- Foot of a bird's post in a clockwork cage. It also guides a 2 mm tube that runs up the post and swings 35° back and forth to turn the bird's head.
- Heights count from the top of the metal floor plate, which is 3 mm thick with a 5.2 mm hole on the post's axis.
- On the plate lie 3 mm of plywood and 1 mm of felt, with an opening of 24.4 mm round the post. Its edge should not show.
- The post is a brass tube with a 5 mm end, which has to be held about 4 mm deep.
- Two M2 countersunk screws, 10 mm either side of the axis, go into threads in the plate.
- Under the floor a lever clamped on the tube has its top at −9 mm.
- It carries less than 60 g. The tube runs dry.
- 400 a year.

Screws that pressed on felt and plywood would work loose as those settle. So the flange is solid down to the floor plate: a 24 mm disc fills the opening, and the screws clamp metal on metal. Above the felt it widens to 25 mm for 1 mm of height, which covers the cut edge.

A dry tube needs a long bearing more than a tight one. I carry a 5 mm hub down through the floor to −8.8 mm, 0.2 mm above the lever. With the 2.1 mm bore starting below the post's socket, the tube is guided over 10.8 mm.

The socket is 5.1 mm across and 4 mm deep, with a low 11 mm boss round it. All of this is round about one axis, so I turn it in free-cutting brass, which also solders well. The two screw holes are drilled and countersunk afterwards.

The part in CadQuery (millimetres):

```python
"""Flange. Stands on the floor plate, solid under its screws; its long hub is the lower bearing of the head tube."""

import cadquery as cq

SMALL_HOLE = 2.2
SINK_D = 3.8
SHELL_T = 0.5
SHELL_TOP = 70
FLOOR_TOP = SHELL_TOP - SHELL_T
PAD_T = 3
CLOTH_T = 1
CLOTH_TOP = FLOOR_TOP + PAD_T + CLOTH_T
FLANGE_D = 25
FLANGE_T = 1
FLANGE_BOSS_D = 11
FLANGE_BOSS_H = 1
FLANGE_SEAT_D = 24
FLANGE_PITCH = 20
FLANGE_TOP = CLOTH_TOP + FLANGE_T + FLANGE_BOSS_H
POST_END_D = 5
SOCKET = 4
HEAD_CAM_Z = 58
CLAMP_T = 3
HEAD_LEVER_Z = HEAD_CAM_Z - 0.5
TUBE_HOLE = 2.1


def stepped(start, *steps, bore=0, edge=0.2):
    """Half section of a turned piece from its steps (diameter, up to z), with the outer edges broken."""
    points, z = [(bore / 2, start)], start
    for k, (d, to) in enumerate(steps):
        below, above = steps[k - 1][0] if k else bore, steps[k + 1][0] if k + 1 < len(steps) else bore
        low, high = (min(edge, (d - other) / 4, (to - z) / 3) for other in (below, above))
        points += [(d / 2 - low, z), (d / 2, z + low)] if low > 0.04 else [(d / 2, z)]
        points += [(d / 2, to - high), (d / 2 - high, to)] if high > 0.04 else [(d / 2, to)]
        z = to
    return cq.Workplane("XZ").polyline([*points, (bore / 2, z)]).close()


disc, top = CLOTH_TOP - FLOOR_TOP, FLANGE_TOP - FLOOR_TOP
screws = [(side * FLANGE_PITCH / 2, 0) for side in (1, -1)]

result = (
    stepped(HEAD_LEVER_Z + CLAMP_T + 0.2 - FLOOR_TOP, (POST_END_D, 0), (FLANGE_SEAT_D, disc), (FLANGE_D, disc + FLANGE_T), (FLANGE_BOSS_D, top),
            bore=TUBE_HOLE, edge=0.3)
    .revolve(360, (0, 0, 0), (0, 1, 0))
    .faces(">Z").workplane(origin=(0, 0, 0))
    .hole(POST_END_D + 0.1, SOCKET)
    # Countersinks for 2 mm screws.
    .faces(">Z").workplane(offset=-FLANGE_BOSS_H, origin=(0, 0, 0))
    .pushPoints(screws)
    .cskHole(SMALL_HOLE, SINK_D, 90)
)
```
